When a levitated pump rotor loses power, its shaft lands in a dry ball bearing at the top of a fixed column. Your part keeps that bearing's outer ring in its seat. The inner ring must stay free, because a landing spins it up to 22,020 rpm.

Take the bearing's top face as height 0. The bearing is 50 x 80 x 16. The column's top face is at -0.2, Ø108 across, with four M4 threads on Ø93 at 45° to its axes. The shaft's head, Ø74, hangs over the bearing at +5.8 and comes 0.2 mm lower in a landing. The shaft under it is up to Ø52. Around all this turns the rotor, a cone inside, from Ø120 at +1.8 to Ø80 at +21.8.

Other bearings carry the rotor's weight, so only friction pushes this one endways. The space is evacuated, with nitrogen and traces of corrosive gas; no grease is allowed. We need 400 a year.

There are 5.8 mm between bearing and shaft head, and a landing takes 0.2. A flat ring 4 mm thick leaves 1.6 mm.

The bore is Ø70. The ring so covers the outer 5 mm of the bearing, where the outer race is, and stays clear of the inner race and the shaft. The outside is Ø104, within the column's top.

Because the bearing stands 0.2 mm proud, the ring rests on it and not on the column, and the four screws really clamp it. They pull 6.5 mm outside the bearing's edge, so the ring works in bending. That is why I take steel: it is almost three times as stiff as aluminium at the same thickness. 304 also stands the traces of process gas once passivated.

The part is turned and then drilled with four Ø4.5 holes. On Ø93 the M4 heads pass the shaft's head with 6 mm to spare.

CAD program (CadQuery, mm):

```python
"""Bearing retainer."""

import cadquery as cq

RETAINER_T = 4
RETAINER_CIRCLE = 93

result = (
    cq.Workplane("XY")
    .circle(52)
    .circle(35)
    .extrude(RETAINER_T)
    .faces(">Z")
    .workplane(origin=(0, 0, RETAINER_T))
    .polarArray(RETAINER_CIRCLE / 2, 45, 360, 4)
    .hole(4.5)
)
```
